This piece joins a hollow front bumper to the nose of a 6 kg vehicle.

Heights are from the ground; x is forward from the bumper's back face.
- Nose: underside at 58, front end at x −0.5, body above from 122. Its flanks converge forward at 14.3° each and stand 89 apart at x −25.5, where each has M5 threads at heights 65 and 111.
- A slot in the nose, 43 wide and open to front and below, reaches up to 101 and back to x −27, where a screw head at height 80 stands 4 out into it. It should be filled against dirt.
- Bumper: 380 wide, back face flat for y ±65, from 52 up to 91 in the middle and 103 at y ±65. Four M4 threads open downward at x 10 and 23, y ±32; their seats lie at height 51.
- Load: 100 N rearward anywhere along the bumper.
- Nothing below 40. Mud, stones, frost. Yearly need: 100.

The worst blow lands on the bumper's tip, 190 mm off centre. The flanks are 89 mm apart, so the struck side takes 50 + 19,000/89 = 264 N, or on average 132 N for each of its M5 screws. In a 3 mm cheek that is 132/(5 × 3) = 9 MPa of bearing pressure, which PA12 carries.

Two cheeks lie flat on the converging flanks. A 2 mm rim along their top, front and bottom stiffens them. A 6 mm floor joins them under the nose and runs forward as a tongue, on which the bumper's four threads sit. Its underside is 45 mm above the ground.

Uprights at the front end flush with the bumper's back face, so a push between them goes straight into the bracket and not through the M4 screws. A hollow key shuts the front of the nose's slot with 0.3 mm of play at each side. It is only 14 mm long and open behind, and the floor lies 7 mm under the nose, so the key alone would leave the rear 12 mm of the slot open from below, and mud would get in. A block on the floor, 42.4 mm wide, closes the slot there. It runs from x −26.7 to the key's front wall at x −4 and up to height 60, which is 2 mm into the slot. If it ended at the key's open back, the hollow would become a cup 9 mm deep, in which water would stand and freeze.

Angled cheeks, key and tongue in one piece suit powder printing, with no supports and no mould.

The part in FreeCAD (millimetres):

```python
"""Bumper bracket.

z is the height from the ground. x is forward from the vehicle's middle: the bumper's back face is at END_X.
"""

import math
import FreeCAD as App
import Part
from FreeCAD import Vector

MID_X = 66
MID_Y = 83.5
BELLY = 122
END_X = 239
NOSE_Y = 39.5
CHIN_INSET = 1.5
CHIN_SLOT_Y, CHIN_SLOT_TOP = 21.5, 101
CHEEK_X, CHEEK_T, CHEEK_RIM, CHEEK_SCREW_ZS = 213.5, 3, 2, (111, 65)
BUMPER_LOW = 52
RIVET_HEAD_T = 1
TONGUE_T, TONGUE_X, TONGUE_Y, TONGUE_SCREW_Y = 6, 269, 44, 32
TONGUE_LOW = BUMPER_LOW - RIVET_HEAD_T - TONGUE_T
CLEAR = {3: 3.4, 4: 4.5, 5: 5.5}
SIDES = (-1, 1)


def at(x, y, z, way=(0, 0, 1)):
    """A place whose z axis points out of the work."""
    return App.Placement(Vector(x, y, z), App.Rotation(Vector(0, 0, 1), Vector(*way)))


def both_sides(half):
    """An outline that is symmetric about the x axis, from its left half."""
    return [*half, *[(x, -y) for x, y in half[::-1]]]


def polygon(points):
    return Part.Face(Part.makePolygon([*points, points[0]]))


def block(xs, ys, zs):
    return Part.makeBox(abs(xs[1] - xs[0]), abs(ys[1] - ys[0]), abs(zs[1] - zs[0]), Vector(min(xs), min(ys), min(zs)))


def holes(places, d, depth):
    drill = Part.makeCylinder(d / 2, depth, Vector(0, 0, -depth))
    return [drill.transformed(place.toMatrix()) for place in places]


def half_width(x, tip_y, inset=0):
    """Half the width of the nose at x."""
    taper = (MID_Y - tip_y) / (END_X - MID_X)
    return MID_Y - taper * (x - MID_X) - inset * math.hypot(1, taper)


def flank(x, z, side, tip_y, inset=0):
    """The place of the nose's side at x: its x runs toward the tip, its z up, and side * y out."""
    taper = (MID_Y - tip_y) / (END_X - MID_X)
    turn = App.Rotation(Vector(0, 0, 1), -side * math.degrees(math.atan(taper)))
    return App.Placement(Vector(x, side * half_width(x, tip_y, inset), z), turn)


CHEEK_SCREWS = [flank(CHEEK_X, z, side, NOSE_Y, CHIN_INSET) * at(0, side * CHEEK_T, 0, (0, side, 0)) for side in SIDES for z in CHEEK_SCREW_ZS]
BUMPER_SCREWS = [at(x, side * TONGUE_SCREW_Y, TONGUE_LOW, (0, 0, -1)) for x in (249, 262) for side in SIDES]


def tongue(start):
    """The plate that a bumper's rivet nuts are screwed to."""
    plate = block((start, TONGUE_X), (-TONGUE_Y, TONGUE_Y), (TONGUE_LOW, TONGUE_LOW + TONGUE_T))
    return plate.cut(holes(BUMPER_SCREWS, CLEAR[4], TONGUE_T))


top, back, rim = BELLY - 0.5, -11.8, 4
front = [(7.5, top), (15, 92), (25, 86), (25, TONGUE_LOW)]
recess = [(back, TONGUE_LOW + TONGUE_T), (back, top - rim), (5.5, top - rim + 0.5), (12, 90), (12, TONGUE_LOW + TONGUE_T)]

pieces = []
for side in SIDES:
    cheek = polygon([Vector(u, 0, z) for u, z in [(back, TONGUE_LOW), (back, top), *front]])
    cheek = cheek.extrude(Vector(0, side * (CHEEK_T + CHEEK_RIM), 0))
    pocket = polygon([Vector(u, side * CHEEK_T, z) for u, z in recess])
    cheek = cheek.cut(pocket.extrude(Vector(0, side * CHEEK_RIM, 0)))
    pieces.append(cheek.transformed(flank(CHEEK_X, 0, side, NOSE_Y, CHIN_INSET).toMatrix()))
    pieces.append(block((END_X - 4, END_X), (side * 39.5, side * 60), (TONGUE_LOW, 86)))

floor = both_sides([(x, half_width(x, NOSE_Y)) for x in (CHEEK_X + back + 1, END_X)])
floor = polygon([Vector(x, y, TONGUE_LOW) for x, y in floor]).extrude(Vector(0, 0, TONGUE_T))
bracket = floor.multiFuse(pieces)
bracket = bracket.cut(block((END_X, END_X + 9), (-MID_Y, MID_Y), (TONGUE_LOW, top)))

# a key that shuts the front of the nose's slot
key = block((END_X - 14.8, END_X - 0.8), (0.3 - CHIN_SLOT_Y, CHIN_SLOT_Y - 0.3), (TONGUE_LOW + 0.3, CHIN_SLOT_TOP - 0.3))
key = key.makeFillet(2, [e for e in key.Edges if e.BoundBox.XLength > 1])
key = key.cut(block((END_X - 15, END_X - 4), (3 - CHIN_SLOT_Y, CHIN_SLOT_Y - 3), (TONGUE_LOW + TONGUE_T, CHIN_SLOT_TOP - 3)))
# closes the slot from below, behind the key's front wall
sill = block((END_X - 26.7, END_X - 4), (0.3 - CHIN_SLOT_Y, CHIN_SLOT_Y - 0.3), (TONGUE_LOW + TONGUE_T, 60))

bracket = bracket.multiFuse([tongue(END_X - 1), key, sill])
bracket = bracket.cut(holes(CHEEK_SCREWS, CLEAR[5], CHEEK_T))

result = bracket.removeSplitter()
Part.show(result)
```
